A robot's head nods on a servo inside its neck. This part joins the servo's case to the head shell. Datum: the nod axis, along x; y points back, z up.

- Servo case: rear side at y = 14.25, M3 threads at x = ±6, z = 8 and 30.
- Head shell: a flat seat at y = 14.25 that starts at z = 90, with M4 threads at x = ±28, z = 101 and 123.
- The neck's open top, 68 wide and 74 deep, ends at z = 36. The part swings in it by 15 degrees each way and must not touch. The neck's sleeve comes down over the mounted part, through a slot in that top, 77.6 wide and from y = 13.45 to 20.05.
- Neck fork: its cheeks hold the servo from both sides, 38.3 apart, and reach up to z = 12. The part swings between them.
- Loads: the servo's 5.4 N m peak fore and aft; a 60 N push sideways at z = 118.
- 60 a year, indoors.

Servo and shell have their seats in the same plane, y = 14.25. A flat plate behind both joins them without a bend, and laser cutting makes it in one step.

The plate has a stem 30 mm wide for the servo, which widens to 76 mm for the shell's screws. The widening begins at z = 44, so it stays above the neck's rim at full nod.

Fore and aft the plate bends the weak way. At the upper servo screws, two 3.4 mm holes leave 23.5 mm of width: 5,400 / (23.5 x 5² / 6) = 55 MPa at 5 mm thickness, comfortable for 5052-H32. A sideways push loads it edgewise, where it is far stiffer.

All eight holes are clearance holes, since both neighbours bring their own threads. Corners are rounded and the piece is tumbled, because cables run close by.

The part in CadQuery (millimetres):

```python
"""Head frame. Here z counts from the floor, so the nod axis lies at z = 1362."""

import cadquery as cq

BOTH = LEFT, RIGHT = 1, -1  # the robot faces -y; its left arm is at +x


def pm(half):
    return -half, half


def grid(a, b, centre=(0, 0)):
    """The four corners of a hole pattern, a and b from its centre."""
    return [(centre[0] + i * a, centre[1] + j * b) for i in BOTH for j in BOTH]


NOD_Z = 1362  # level with the chin
NECK_Z1 = NOD_Z + 36
CLEAR = {2: 2.4, 2.5: 2.9, 3: 3.4, 4: 4.5, 5: 5.5, 6: 6.6, 8: 9}  # clearance holes
ELBOW_SERVO = (28.5, 11.25, 35.25, 34)
ELBOW_SIDE_HOLES = [(y, z) for y in (-8, -30) for z in pm(6)]
HORN_PROUD = 2
FORK_PLAY = 0.15
HORN_X = ELBOW_SERVO[3] / 2 + HORN_PROUD + FORK_PLAY
FRAME_Y, FRAME_T, FRAME_HALF, FRAME_Z, FRAME_SCREWS = ELBOW_SERVO[0] / 2, 5, 38, (NOD_Z + 3, 1452, 1494), grid(28, 11, (0, 1474))

FRAME_SERVO_SCREWS = [(x, NOD_Z - along) for along, x in ELBOW_SIDE_HOLES]


def make_head_frame():
    (z0, z1, z2), stem = FRAME_Z, HORN_X - 4
    half = [(stem, z0, 4), (stem, NECK_Z1 + 8, 8), (FRAME_HALF, z1, 6), (FRAME_HALF, z2, 6)]
    part = (
        cq.Workplane("XZ", origin=(0, FRAME_Y, 0))
        .polyline([(x, z) for x, z, r in half] + [(-x, z) for x, z, r in half[::-1]])
        .close()
        .extrude(-FRAME_T)
    )
    for x, z, radius in half:
        part = (
            part.edges("|Y")
            .filter(lambda e: abs(abs(e.Center().x) - x) < 0.01 and abs(e.Center().z - z) < 0.01)
            .fillet(radius)
        )
    return (
        part.faces("<Y")
        .workplane(origin=(0, 0, 0))
        .pushPoints(FRAME_SERVO_SCREWS)
        .hole(CLEAR[3])
        .pushPoints(FRAME_SCREWS)
        .hole(CLEAR[4])
    )


result = make_head_frame()
```
